Two screws show on the outside of a toy robot's left thigh: one at the hip axis, the other 17 mm below it and 0.5 mm behind. A coloured cover has to hide both.

What it must do:

- Lie on the thigh's rounded outer face, which runs from 12 mm above the hip axis to 35 mm below, where the knee begins. The face is 4 to 14 mm from the leg's middle plane.
- Go on last, by hand, in one push and without a tool, after the screws are tight.
- Stay on in play and in falls, yet let a repairer take it off undamaged with a thin blade.
- Use the thigh for its hold: the shell has a 2 mm wall, may be pierced, and is hollow to at least 8 mm behind its face beside the screws.

The yearly need is 300,000.

Glue would shut the screws in, so this cover snaps on. ABS bends far enough for that, takes paint, and is moulded with its hooks in one piece.

The plate follows the thigh and is 2.15 mm thick, with 0.05 mm of air under it. Two 2 mm pegs place it. Two hooks at opposite edges hold it, each 2.9 mm wide and 0.5 mm thick, with a barb that stands out 0.4 mm. The thigh has a 2.2 mm hole for each peg and a slot for each hook. A block inside the wall deepens each slot to 5.5 mm from the middle plane, and the barb catches behind that block.

The shorter hook is about 5 mm long. The slot's outer wall leans in by 3° toward its mouth, so the barb must bend aside by 0.65 mm there. That strains the hook by 1.5 x 0.5 x 0.65 / 5² = 2%, which ABS stands for a few fittings. A hook 1 mm thick would strain by 1.5 x 1 x 0.65 / 5² = 3.9%, but ABS yields at about 2.5%: it would whiten and stay bent, or crack. Because the hooks lie at the edge, a blade reaches them.

The outline runs from 6 mm above the hip to 25 below, past both screws and clear of the knee. Two low round studs decorate it.

CAD program (build123d, mm):

```python
"""Thigh plate left. x runs outward from the leg's middle plane, y backward and z up from the floor; the hip axis is at y = 0, z = 141."""

import math
from bisect import bisect
from functools import cache
from itertools import accumulate
from build123d import *

DRAFT = 1
SKIN_DRAFT = 2
SHUT_OFF = 3
TRIM_GAP = 0.05
PEG = 2
FAR = 40  # a height beyond every skin
THIGH = [(93.3, -19.2, 13.2, 14.3, 14.3, 3.6, 3.2), (105, -18.1, 14.8, 14.2, 14.1, 3.2, 3.2), (120, -16.5, 16, 13.1, 13.5, 2.7, 3.2),
         (134, -14.7, 15.6, 11.1, 12.6, 2.4, 3), (143, -12.3, 13.8, 9.2, 12.3, 2.25, 2.8), (149, -9, 10.4, 7.2, 11.2, 2.2, 2.6),
         (152.5, -4.8, 5.8, 5.2, 8.8, 2.2, 2.5), (153.7, -2.3, 2.5, 3.6, 5.5, 2.2, 2.5)]
PLATE = [(-6.5, 147.2, 2.5), (5, 146.6, 3), (10, 122.5, 4), (0, 117.6, 6), (-11.5, 116, 2.5), (-13, 121.8, 2), (-6.6, 127, 5)]
PLATE_HOOKS, HOOK_CATCH, HOOK_BARB = [(1, 0.69), (6, 0.3)], 5.5, 0.4  # edge of the plate and place along it
PLATE_PEGS = [(1.5, 133), (-6, 120)]
PLATE_THICK, PLATE_STUDS = 2.2, [((0, 142), 5), ((-8.6, 119.4), 3.6)]
SUB = Mode.SUBTRACT


def point(way, u, v, h):
    h = h if way[0] == "+" else -h
    return Vector({"X": (h, u, v), "Y": (u, h, v), "Z": (u, v, h)}[way[1]])


def tan(degrees):
    return math.tan(math.radians(degrees))


def polar(centre, radius, degrees):
    return centre[0] + radius * math.cos(math.radians(degrees)), centre[1] + radius * math.sin(math.radians(degrees))


def rect(u0, u1, v0, v1, radius=0):
    return [(u0, v0, radius), (u1, v0, radius), (u1, v1, radius), (u0, v1, radius)]


def contour(way, corners, h, inset=0):
    """A closed wire through corners (u, v) or (u, v, radius), moved inward by inset."""
    flat = [Vector(c[0], c[1]) for c in corners]
    hand = math.copysign(1, sum(a.cross(b).Z for a, b in zip(flat, flat[1:] + flat[:1])))
    runs = []
    for k, here in enumerate(flat):
        come, go = (here - flat[k - 1]).normalized(), (flat[(k + 1) % len(flat)] - here).normalized()
        turn = math.atan2(come.cross(go).Z, come.dot(go))
        here += Vector(-(come + go).Y, (come + go).X) * (hand * inset / (1 + come.dot(go)))
        if len(corners[k]) > 2 and corners[k][2]:
            radius = max(corners[k][2] - inset * hand * math.copysign(1, turn), 0.2)
            leg = radius * math.tan(abs(turn) / 2)
            runs.append([here - come * leg, here + (go - come).normalized() * radius * (1 / math.cos(turn / 2) - 1), here + go * leg])
        else:
            runs.append([here])
    runs = [[point(way, p.X, p.Y, h) for p in run] for run in runs]
    edges = []
    for run, following in zip(runs, runs[1:] + runs[:1]):
        edges += [Edge.make_three_point_arc(*run)] if len(run) > 1 else []
        edges.append(Edge.make_line(run[-1], following[0]))
    return Wire(edges)


def prism(way, corners, h0, h1, draft=DRAFT, inset=0):
    """An outline drawn from height h0, where it has its size, to h1, and tapered by the draft."""
    if not draft:
        return Solid.extrude(Face(contour(way, corners, h0, inset)), point(way, 0, 0, h1 - h0))
    return Solid.make_loft([contour(way, corners, h0, inset), contour(way, corners, h1, inset + abs(h1 - h0) * tan(draft))], ruled=True)


def turned(origin, axis, profile, start=None):
    """A profile of (radius, height) revolved about an axis."""
    plane = Plane(origin, z_dir=axis, x_dir=start or Vector(axis).cross(Vector(0.31, 0.53, 0.79)))
    face = Face(Wire.make_polygon([plane.from_local_coords((r, 0, h)) for r, h in profile]))
    return Solid.revolve(face, 360, Axis(origin, axis))


def spindle(way, at, *steps):
    """A solid of revolution along the way, through steps of (diameter, height)."""
    profile = [(0, steps[0][1]), *[(d / 2, h) for d, h in steps if d], (0, steps[-1][1])]
    return turned(point(way, *at, 0), point(way, 0, 0, 1), profile)


def post(way, at, d, h0, h1, draft=DRAFT):
    """A round post or hole, d across at height h0, that tapers toward h1; a negative draft widens it."""
    return spindle(way, at, (d, h0), (d - 2 * abs(h1 - h0) * tan(draft), h1))


def through(stations, values):
    """A smooth curve through the values that never overshoots them."""
    rates = [(b - a) / (t - s) for a, b, s, t in zip(values, values[1:], stations, stations[1:])]
    slopes = [rates[0], *(2 * p * q / (p + q) if p * q > 0 else 0 for p, q in zip(rates, rates[1:])), rates[-1]]

    def value(s):
        k = min(max(bisect(stations, s) - 1, 0), len(rates) - 1)
        step = stations[k + 1] - stations[k]
        t = min(max((s - stations[k]) / step, 0), 1)
        return (1 - t) ** 2 * ((1 + 2 * t) * values[k] + t * step * slopes[k]) + t * t * ((3 - 2 * t) * values[k + 1] + (t - 1) * step * slopes[k + 1])
    return value


def arch(place, a0, a1, height, n0, n1, crest, base, lean):
    """A section from a0 over its crest to a1, closed along the parting; n is 2 for an ellipse and 4 for nearly square."""
    fine, top = [], a0 + (a1 - a0) * crest
    for k in range(201):
        t = math.pi * k / 200
        n, half = (n0, a0 - top) if k < 100 else (n1, a1 - top)
        rise = abs(math.sin(t)) ** (2 / n) if 0 < k < 200 else 0
        half -= math.copysign(min(lean * height * rise, 0.4 * abs(half)), half)
        fine.append(place(top + half * abs(math.cos(t)) ** (2 / n), base + (height - base) * rise))
    run = [0, *accumulate((b - a).length for a, b in zip(fine, fine[1:]))]
    spots = [(bisect(run, s := run[-1] * k / 12) - 1, s) for k in range(1, 12)]
    points = [fine[0], *(fine[i] + (fine[i + 1] - fine[i]) * ((s - run[i]) / (run[i + 1] - run[i])) for i, s in spots), fine[-1]]
    ends = [(place(a0 + lean, base + 1) - fine[0]), (fine[-1] - place(a1 - lean, base + 1))]
    curve = Edge.make_spline(points, [e.normalized() * (run[-1] / 12) for e in ends], parameters=list(range(13)), scale=False)
    return Wire([curve, Edge.make_line(fine[-1], fine[0])])


def skin(way, rows, inset=0, across=False, sections=18, past=None):
    """Half of a sculpted body, lofted through rows (station, from, to, height, n at from, n at to, crest) that are stacked along v, or
    along u if across. With an inset it is the room inside, which reaches a little past the parting. All of it has draft."""
    stations = [r[0] for r in rows]
    curves = [through(stations, [r[k] for r in rows]) for k in range(1, 7)]
    first, last, reach = stations[0] + inset, stations[-1] - inset, abs(inset)
    base = -(abs(inset) / 2 if past is None else past)

    def sizes(s):
        near = [(t, math.sqrt(max(reach ** 2 - (t - s) ** 2, 0))) for k in range(-20, 21) for t in [min(max(s + reach * k / 20, stations[0]), stations[-1])]]
        moved = [sign * (min(sign * curve(t) - d for t, d in near) if inset > 0 else max(sign * curve(t) + d for t, d in near)) for sign, curve in zip((-1, 1, 1), curves)]
        return [*moved, *(curve(s) for curve in curves[3:])]

    fine = [(s, *sizes(s)[:3]) for k in range(161) for s in [first + (last - first) * k / 160]]
    run = [0, *accumulate(math.hypot(b[0] - a[0], max(abs(p - q) for p, q in zip(a[1:], b[1:]))) for a, b in zip(fine, fine[1:]))]
    station, wires = through(run, [f[0] for f in fine]), []
    for k in range(sections):
        s = station(run[-1] * k / (sections - 1))
        tilt = tan(DRAFT) * (1 - 2 * (s - first) / (last - first))
        place = lambda a, h: point(way, *((s + tilt * h, a) if across else (a, s + tilt * h)), h)
        steep = max(abs(p - q) for p, q in zip(sizes(min(s + 0.1, last))[:2], sizes(max(s - 0.1, first))[:2])) / 0.2
        wires.append(arch(place, *sizes(s), base, tan(SKIN_DRAFT) * min(math.hypot(1, steep), 3)))
    return Solid.make_loft(wires)


def common(first, second):
    return Compound(first.intersect(second).solids())


@cache
def thigh_skin(way, inset=0, past=None):
    return skin(way, [(r[0], r[1], r[2], r[3 + (way == "-X")], r[5], r[6], 0.5) for r in THIGH], inset, past=past)


def at_hook(hook, inner, outer, half_width):
    """A rectangle at a hook of the thigh plate, measured outward from the plate's edge."""
    a, b = PLATE[hook[0]][:2], PLATE[(hook[0] + 1) % len(PLATE)][:2]
    along = math.degrees(math.atan2(b[1] - a[1], b[0] - a[0]))
    return [polar(polar(a, hook[1] * math.dist(a, b) + v, along), u, along + 90) for u, v, _ in rect(inner, outer, -half_width, half_width)]


def plate_outline():
    return prism("+X", PLATE, 4, FAR, SHUT_OFF)


@cache
def make_thigh_plate_left():
    """It covers the two screws of the thigh. Two pegs place it and two hooks hold it; a blade at its edge frees them."""
    way = "+X"
    with BuildPart() as plate:
        add(common(thigh_skin(way, -PLATE_THICK, 0), plate_outline()))
        add([common(thigh_skin(way, -PLATE_THICK - 0.6, 0), post(way, at, d, 8, 20, 2)) for at, d in PLATE_STUDS])
        add(thigh_skin(way, -TRIM_GAP, 0), mode=SUB)
        add([common(post(way, at, PEG, 8.8, FAR, 0), thigh_skin(way, -1, 0)) for at in PLATE_PEGS])
        # The hooks are 0.5 thick, so that they bend aside without yielding. The barb is no thicker inward, or the mould would not draw off.
        barb = [(-0.52, -0.37, -1.5), (-0.54, HOOK_BARB, -0.4), (-0.54, HOOK_BARB, -0.1)]
        for hook in PLATE_HOOKS:
            add(common(prism(way, at_hook(hook, -0.56, 1, 1.45), HOOK_CATCH - 0.35, 12, -SHUT_OFF), plate_outline()))
            add(Solid.make_loft([contour(way, at_hook(hook, inner, outer, 1.4), HOOK_CATCH + h) for inner, outer, h in barb], ruled=True))
    return plate.part


result = make_thigh_plate_left()
```
